A removable sample rack rests on this tray, which hangs in front of an instrument's chassis. Datum: the middle of the rack's seat.

1. The rack's rim is 114 x 39 mm. Below it hang 48 round well bottoms, 6.9 mm thick and 11 long with coned ends, 12 x 4 at 9 mm pitch.
2. The rack must find its place by hand, sit within 0.3 mm, and lift out by one edge.
3. Two posts end 25.5 mm behind datum, with M4 threads: one 45.5 left and 20 down, one 40.5 right and 11 down.
4. A flat Hall switch, 23 x 13 x 3 mm, faces forward 18 left and 11 down, about 2 mm in front of the posts' ends. Its M2 screws are 17 apart. Its lead leaves at the back, with a plug of 8.3 x 4.9 mm. It must sense, past the tray, a magnet in the rack's rim, 18 left and 16.5 behind datum.
5. A probe may press down with 18 N, 4.5 mm in front of datum.
6. Water and detergent spills. 100 a year.

The rack's own well bottoms can locate it, so the tray needs no rim or pins. The deck has 48 holes of 7.4 mm, which leave 0.25 mm round each well bottom: inside the 0.3 mm allowed, and enough to tilt the rack out by one edge.

It is 2 mm stainless 304, laser cut with one bend. This steel is hardly magnetic, so it leaves the magnet's field to the switch. The webs between holes are only 1.6 mm wide, so I check the rear row. There 25 mm of metal remain across the tray, and 18 N at 18 mm makes about 19 MPa, which 304 bears easily.

The rear edge folds down into a flange that lies on the posts. It is 27 mm deep at the left and 17 at the right, because the left post sits lower. The switch screws to its front, and a 10 x 6 mm opening behind it passes the plug, so the lead can be fitted or changed without cutting it.

The model, in build123d:

```python
"""Rack tray.

The valves, fittings and tubes listed below belong to the rest of the instrument and don't shape the tray."""

import math
from build123d import *

PLATE = 2
CLEAR = {1.6: 1.8, 2: 2.4, 2.5: 2.9, 3: 3.4, 4: 4.5}
PLUG_WAY = (10, 6, 1)  # an opening under a sensor, and its corners' radius: the sensor's 3-pin JST XH plug goes through
BELT_Z = 302
BLOCK_H = 10
PROBE_X = 168
VALVE_PLATE_Y = -39
PROBE_Y = (-37, -19)
SLEEVE_Z, UNION_Z = 37, 60
WASHER_Z = -94
WASHER_W = 14
DRAIN_Z = 5
INLET_Z = 22
RACK_AT = (70.5, -44.5, 198)
RACK_SIZE = (114, 39)
RACK_R = 2
WELLS = (12, 4)
WELL_PITCH = 9
TRAY_HOLE = 7.4  # one for each well, with play enough for the rack to be lifted by one edge; the webs between them carry the deck
MAGNET_AT = (-18, 16.5)
RACK_SWITCH_Z = -11
RACK_SWITCH_SCREWS = 17
POSTS = [(25, 178), (111, 187)]
POST_L = 19
TRAY_FLANGE_END, TRAY_DROP = 47.5, (27, 17)  # the tray's flange tapers from one post to the other
BAY_AT = (183.5, -40, 150)
BAY_W = 47
BAY_Z = (-53, 44)
CUP_PITCH = 18
CUP_DRAIN_Z = -3.5
END_ROW = 62
FLOOR_ROWS = (33, 47)
CUP_BLOCK_W = 35
CUP_BLOCK_D = 40
CUP_BLOCK_BOTTOM = -17
OVERFLOW_Z = 12
RING_TOP = 33
HEAD_H = 9
HEAD_FLATS = 28
ELBOW_D = 7
ELBOW_BARB_Z = 5
BIG_VALVE, SMALL_VALVE, VALVE_PORTS = (20, 23, 16, 30, 13, 7), (16, 12, 14, 42, 10, 9), 5
FRONT_VALVE_X, FRONT_VALVE_Z = 12, (-1, -32)
BANK_AT = (260, 80.5, 203)
BANK_COLUMNS = (12, -21)
BAR_W = 17
WASH_TUBE, FEED_TUBE, WASTE_HOSE, DRAIN_LINE, SLEEVE_TUBE, OVERFLOW_TUBE = (3.2, 1.6), (4, 1.6), (4.8, 1.6), (1.6, 0.8), (3, 1.3), (4.8, 3.2)
BULKHEAD_ROOTS, WASTE_ROOTS, CUP_ELBOW_ROOT, OVERFLOW_ROOT, UNION_ROOT = (4.5, -6), (8, -31), (2.4, 2.2), (4.5, 9), 4.5
DRAIN_FITTING, INLET_FITTING = (6, 2.5), (7, 8)  # across flats, and up to the barb's root
FRONT = Rot(90, 0, 0)
RIGHT = Rot(0, 90, 0)
LEFT = Rot(0, -90, 0)
DOWN = Rot(180, 0, 0)
X, Y, Z = Vector(1, 0, 0), Vector(0, 1, 0), Vector(0, 0, 1)


def front(y):
    """The sketch plane (x, z) at y, facing the front."""
    return Plane.XZ.offset(-y)


def either(middle, pitch):
    return middle - pitch / 2, middle + pitch / 2


class Span(BaseSketchObject):
    """A rectangle between two pairs of limits."""

    def __init__(self, u0, u1, v0, v1, radius=0, mode=Mode.ADD):
        (u0, u1), (v0, v1) = sorted((u0, u1)), sorted((v0, v1))
        face = Face(Wire.make_polygon([(u0, v0), (u1, v0), (u1, v1), (u0, v1)]))
        super().__init__(face.fillet_2d(radius, face.vertices()) if radius else face, mode=mode)


class Outline(BaseSketchObject):
    """A polygon that stays where its corners say, whichever way they run."""

    def __init__(self, *corners, mode=Mode.ADD):
        face = Face(Wire.make_polygon(corners))
        super().__init__(face if face.normal_at().Z > 0 else Face(Wire.make_polygon(corners[::-1])), mode=mode)


class Fold(BasePartObject):
    """A square bend about a line from start; a and b point from that line to the two flats that it joins."""

    def __init__(self, start, along, a, b, t):
        start = Vector(start)
        strip = Face(Wire.make_polygon([start + a * t, start + a * 2 * t, start + a * 2 * t + along, start + a * t + along]))
        super().__init__(Solid.revolve(strip, 90, Axis(start, a.cross(b))))


CARRIAGE_AT = Vector(PROBE_X, -BLOCK_H - PLATE, BELT_Z)
CUPS = [(x, y) for y in either(0, CUP_PITCH) for x in either(0, CUP_PITCH)]
END_HOLES = [(x, y) for y in (-END_ROW, END_ROW) for x in either(0, CUP_PITCH)]
FLOOR_HOLES = [(x, way * y) for way in (-1, 1) for y in FLOOR_ROWS for x in either(0, CUP_PITCH)]
TRAY_BACK = -POST_L - RACK_AT[1]
RACK_SWITCH_HOLES = [(x, RACK_SWITCH_Z) for x in either(MAGNET_AT[0], RACK_SWITCH_SCREWS)]
PORT_ANGLES = range(30, 360, 60)
BANK_ROWS = either(0, BAR_W + SMALL_VALVE[1])


def valve_ports(size):
    """The three barbs' roots. A valve stands along z on them, and its screws run along y."""
    return [Pos(0, u, 0) * DOWN if size == BIG_VALVE else Pos(u, 0, 0) * DOWN for u in (-VALVE_PORTS, 0, VALVE_PORTS)]


HEAD_ELBOW_ROOT = (ELBOW_D / 2 + 0.5, ELBOW_BARB_Z)
CARRIAGE = Pos(CARRIAGE_AT)
BAY = Pos(BAY_AT)
BANK = Pos(BANK_AT)
WASHER = CARRIAGE * Pos(0, 0, WASHER_Z)
PROBES = [CARRIAGE * Pos(0, y, 0) for y in PROBE_Y]
DRAIN_BARBS = [WASHER * Pos(WASHER_W / 2, y, DRAIN_Z) * RIGHT for y in PROBE_Y]
INLET_BARBS = [WASHER * Pos(-WASHER_W / 2, y, INLET_Z) * LEFT for y in PROBE_Y]
BIG_VALVES = [CARRIAGE * Pos(FRONT_VALVE_X, VALVE_PLATE_Y - BIG_VALVE[1] / 2, z) * RIGHT for z in FRONT_VALVE_Z]
SMALL_VALVES = [BANK * Pos(x, y, 0) for x in BANK_COLUMNS for y in BANK_ROWS]
HALVES = [BAY, BAY * Rot(0, 0, 180)]  # the bay's tubes repeat, turned end for end
VALVE_FACE = Pos(0, -CUP_BLOCK_D / 2, 0) * FRONT
SWIVELS = dict(zip(PORT_ANGLES, (90, 180, 270, 180, 0, 270)))  # 0: the barb points back, 180: outward, 90 and 270: along the rim
HEAD_ELBOWS = {angle: VALVE_FACE * Rot(0, 0, angle) * Pos(HEAD_FLATS / 2, 0, RING_TOP + HEAD_H / 2) * RIGHT * Rot(0, 0, swivel) for angle, swivel in SWIVELS.items()}
CUP_ELBOWS = [Pos(CUP_BLOCK_W / 2, y, CUP_DRAIN_Z) * RIGHT if x > 0 else Pos(x, y, CUP_BLOCK_BOTTOM) * Rot(0, 0, math.copysign(90, y)) * DOWN for x, y in CUPS]
OVERFLOW = BAY * Plane((PLATE - BAY_W / 2, 0, OVERFLOW_Z), x_dir=-Z, z_dir=-X).location
ROOF_FITTINGS = [Pos(x, y, BAY_Z[1]) for x, y in END_HOLES]
FLOOR_FITTINGS = [Pos(x, y, BAY_Z[0] + PLATE) for x, y in FLOOR_HOLES]
WASTE_FITTINGS = [Pos(x, y, BAY_Z[0]) for x, y in END_HOLES]


def off(root, reach):
    """A path's first two corners: it leaves a barb."""
    return [root.position, (root * Pos(0, 0, reach)).position]


def onto(root, reach):
    return off(root, reach)[::-1]


def upper(fitting, roots=BULKHEAD_ROOTS):
    return fitting * Pos(0, 0, roots[0])


def lower(fitting, roots=BULKHEAD_ROOTS):
    return fitting * Pos(0, 0, roots[1]) * DOWN


def head_port(angle):
    return HEAD_ELBOWS[angle] * Pos(HEAD_ELBOW_ROOT[0], 0, HEAD_ELBOW_ROOT[1]) * RIGHT


def cup_drain(k, reach, *corners):
    return [*off(CUP_ELBOWS[k] * Pos(CUP_ELBOW_ROOT[0], 0, CUP_ELBOW_ROOT[1]) * RIGHT, reach), *corners, *onto(upper(WASTE_FITTINGS[k], WASTE_ROOTS), 11)]


def waste_hose(k, drop, run, end):
    """Hangs from a coupling, runs along y and drops to the height of end."""
    root, corner = off(BAY * lower(WASTE_FITTINGS[k], WASTE_ROOTS), drop)
    return [root, corner, corner + Y * run, (corner.X, corner.Y + run, end)]


def floor_tube(k, reach, *corners):
    return [*off(BAY * lower(FLOOR_FITTINGS[k]), reach), *corners]


BIG_PORTS = [[valve * port for port in valve_ports(BIG_VALVE)] for valve in BIG_VALVES]  # front to rear
SMALL_PORTS = [[valve * port for port in valve_ports(SMALL_VALVE)] for valve in SMALL_VALVES]  # left to right
UNION_ROOTS = [probe * Pos(0, 0, UNION_Z + UNION_ROOT) for probe in PROBES]
DRAIN_ROOTS, INLET_ROOTS = ([barb * Pos(0, 0, size[1]) for barb in barbs] for barbs, size in ((DRAIN_BARBS, DRAIN_FITTING), (INLET_BARBS, INLET_FITTING)))
DRAIN_LEVEL = DRAIN_ROOTS[0].position.Z  # the washer's drains run level, 9 over the rack, to a carrier in the analyser that holds them up
NEXT_VALVE, NEXT_CUP = Pos(0, 0, FRONT_VALVE_Z[1] - FRONT_VALVE_Z[0]), Pos(CUP_PITCH, 0, 0)
TUBES = {  # name: size, largest bend radius, path, and the frame of each copy. Free ends go to the analyser's pumps, bottles and drain
    "Probe sleeve": (SLEEVE_TUBE, 0, off(Pos(0, 0, UNION_Z) * DOWN, UNION_Z - SLEEVE_Z), PROBES),
    "Front probe tube": (FEED_TUBE, 35, [*off(UNION_ROOTS[0], 48), (PROBE_X, -64, 440), (PROBE_X, -83, 444)], [Pos()]),
    "Rear probe tube": (FEED_TUBE, 35, [*off(UNION_ROOTS[1], 64), (PROBE_X, -24, 455), (PROBE_X, -5, 458)], [Pos()]),
    "Inner valve tube": (WASH_TUBE, 14, [*off(BIG_PORTS[0][0], 36), (188, -128, 301)], [Pos(), NEXT_VALVE]),
    "Middle valve tube": (WASH_TUBE, 24, [*off(BIG_PORTS[0][1], 52), (160, -122, 301)], [Pos(), NEXT_VALVE]),
    "Outer valve tube": (WASH_TUBE, 36, [*off(BIG_PORTS[0][2], 58), (118, -106, 301)], [Pos(), NEXT_VALVE]),
    "Washer inlet": (WASH_TUBE, 9, [*off(INLET_ROOTS[0], 32), (128, -66, 229), (164, -68, 228)], [Pos()]),
    "Rear washer inlet": (WASH_TUBE, 9, [*off(INLET_ROOTS[1], 14), (116, -31, 225), (109, -31, 233)], [Pos()]),
    "Front washer drain": (FEED_TUBE, 80, [*off(DRAIN_ROOTS[0], 34), (273, -77, DRAIN_LEVEL)], [Pos()]),
    "Rear washer drain": (FEED_TUBE, 150, [*off(DRAIN_ROOTS[1], 26), (299, -67, DRAIN_LEVEL)], [Pos()]),

    "Roof tube": (WASH_TUBE, 0, off(upper(ROOF_FITTINGS[0]), 26), [BAY, BAY * NEXT_CUP]),
    "Port 1 tube": (WASH_TUBE, 10, [*off(head_port(30), 9), *onto(lower(ROOF_FITTINGS[1]), 9.5)], HALVES),
    "Port 2 tube": (WASH_TUBE, 10, [*off(head_port(90), 14), (0, -75.5, -29), *onto(upper(FLOOR_FITTINGS[2]), 17)], HALVES),
    "Port 3 tube": (WASH_TUBE, 8, [*off(head_port(150), 10), (-3, -48, 26), (19.5, -44, 23), (19.5, -41, -23), *onto(upper(FLOOR_FITTINGS[1]), 16)], HALVES),
    "Port 4 tube": (WASH_TUBE, 14, [*off(head_port(210), 15), (-11, -77, 18), *onto(lower(ROOF_FITTINGS[0]), 12)], HALVES),
    "Port 5 tube": (WASH_TUBE, 10, [*off(head_port(270), 13), *onto(upper(FLOOR_FITTINGS[0]), 15)], HALVES),
    "Port 6 tube": (WASH_TUBE, 10, [*off(head_port(330), 10), *onto(upper(FLOOR_FITTINGS[3]), 14)], HALVES),
    "Cup 1 drain": (DRAIN_LINE, 8, cup_drain(0, 7, (-15, -26, -33), (-15, -52, -33)), [BAY]),
    "Cup 2 drain": (DRAIN_LINE, 10, cup_drain(1, 30, (15, -36, -37), (14, -53, -35)), [BAY]),
    "Cup 3 drain": (DRAIN_LINE, 8, cup_drain(2, 7, (-15, 26, -33), (-15, 52, -33)), [BAY]),
    "Cup 4 drain": (DRAIN_LINE, 10, cup_drain(3, 26, (15, 36, -35), (14, 53, -35)), [BAY]),
    "Overflow tube": (OVERFLOW_TUBE, 0, off(OVERFLOW * Pos(OVERFLOW_ROOT[0], 0, OVERFLOW_ROOT[1]) * RIGHT, 55), [Pos()]),
    "Front waste hose": (WASTE_HOSE, 11, waste_hose(0, 22, 50, 0), [Pos(), NEXT_CUP]),
    "Rear waste hose": (WASTE_HOSE, 11, waste_hose(2, 20, -59, 7), [Pos(), NEXT_CUP]),
    "Floor tube A": (FEED_TUBE, 30, floor_tube(2, 30, (215, -82, 50), (272, -62, 40)), [Pos()]),
    "Floor tube B": (FEED_TUBE, 30, floor_tube(3, 28, (230, -76, 54), (274, -53, 40)), [Pos()]),
    "Floor tube C": (FEED_TUBE, 30, floor_tube(0, 32, (222, -66, 48), (278, -45, 39)), [Pos()]),
    "Floor tube D": (FEED_TUBE, 30, floor_tube(1, 28, (232, -60, 54), (276, -36, 40)), [Pos()]),
    "Floor tube E": (FEED_TUBE, 30, floor_tube(4, 35, (220, -20, 43), (271, -31, 40)), [Pos()]),
    "Floor tube F": (FEED_TUBE, 30, floor_tube(5, 38, (228, -13, 43), (272, -22, 40)), [Pos()]),
    "Floor tube G": (FEED_TUBE, 30, floor_tube(6, 35, (222, -3, 43), (277, -14, 40)), [Pos()]),
    "Floor tube H": (FEED_TUBE, 30, floor_tube(7, 38, (230, 3, 43), (276, -4, 40)), [Pos()]),

    "Sensor tube": (WASH_TUBE, 0, off(SMALL_PORTS[0][1], 97), [Pos(), Pos(0, BANK_ROWS[1] - BANK_ROWS[0], 0)]),
    "Rearward tube A": (WASH_TUBE, 8, [*off(SMALL_PORTS[1][0], 14), (277, 104, 190), (276, 121, 200)], [Pos()]),
    "Rearward tube B": (WASH_TUBE, 8, [*off(SMALL_PORTS[0][0], 14.7), (283, 80.5, 190.5), (283, 128, 195)], [Pos()]),
    "Rearward tube C": (WASH_TUBE, 9, [*off(SMALL_PORTS[0][2], 15), (288, 76, 188), (288, 130, 188)], [Pos()]),
    "Low tube A": (FEED_TUBE, 36, [*off(SMALL_PORTS[2][0], 16), (172, 55, 140), (172, 55, 53), (219, 55, 48)], [Pos()]),
    "Low tube B": (FEED_TUBE, 26, [*off(SMALL_PORTS[2][1], 24), (185, 60, 132), (185, 60, 61), (224, 60, 57)], [Pos()]),
    "Low tube C": (FEED_TUBE, 26, [*off(SMALL_PORTS[2][2], 34), (187, 66, 120), (187, 66, 62), (233, 66, 58)], [Pos()]),
    "Low tube D": (FEED_TUBE, 20, [*off(SMALL_PORTS[3][0], 24), (196, 75, 130), (196, 75, 66), (221, 75, 62)], [Pos()]),
    "Low tube E": (FEED_TUBE, 24, [*off(SMALL_PORTS[3][1], 34), (196, 82, 120), (196, 82, 64), (228, 82, 59)], [Pos()]),
    "Riser A": (FEED_TUBE, 10, [*off(BAY * upper(ROOF_FITTINGS[3]), 21.5), (219, 54, 201), (205, 48, 250), (205, 42, 348), (205, 71, 345)], [Pos()]),
    "Riser B": (FEED_TUBE, 16, [*off(SMALL_PORTS[1][2], 14.6), (276, 78.2, 190.2), (258, 81, 193.4), (215, 81, 193), (195, 63, 250), (195, 63, 339), (195, 112, 335)], [Pos()]),
    "Riser C": (FEED_TUBE, 10, [*off(BAY * upper(ROOF_FITTINGS[2]), 21.5), (201, 54, 201), (195, 46, 260), (195, 44, 329), (195, 82, 326)], [Pos()]),
    "Riser D": (FEED_TUBE, 9, [*off(SMALL_PORTS[3][2], 16), (235, 113, 187), (200, 100, 200), (195, 73, 270), (195, 73, 322), (195, 111, 319)], [Pos()]),
}


def along(name, leg, back):
    """A place on a straight leg of a tube, so far before the leg's end, with z pointing back along it."""
    start, end = map(Vector, TUBES[name][2][leg:leg + 2])
    return Plane(end, z_dir=start - end).offset(back).location


t, b = PLATE, 2 * PLATE
(left, right), back = either(0, RACK_SIZE[0]), TRAY_BACK
with BuildPart() as tray:
    with BuildSketch() as deck:
        Span(left, right, -RACK_SIZE[1] / 2, back - b)
        fillet(deck.vertices().group_by(Axis.Y)[0], RACK_R)
        with GridLocations(WELL_PITCH, WELL_PITCH, *WELLS):
            Circle(TRAY_HOLE / 2, mode=Mode.SUBTRACT)
    extrude(amount=-t)
    Fold((left, back - b, -b), X * (TRAY_FLANGE_END - left), Z, Y, t)
    with BuildSketch(front(back)) as flange:
        Outline((left, -b), (left, -TRAY_DROP[0]), (TRAY_FLANGE_END, -TRAY_DROP[1]), (TRAY_FLANGE_END, -b))
        fillet(flange.vertices().sort_by(Axis.Y)[:2], RACK_R)
        with Locations(*[(x - RACK_AT[0], z - RACK_AT[2]) for x, z in POSTS]):
            Circle(CLEAR[4] / 2, mode=Mode.SUBTRACT)
        with Locations((MAGNET_AT[0], RACK_SWITCH_Z)):
            RectangleRounded(*PLUG_WAY, mode=Mode.SUBTRACT)
        with Locations(*RACK_SWITCH_HOLES):
            Circle(2 / 2, mode=Mode.SUBTRACT)
    extrude(amount=t)

result = tray.part
```
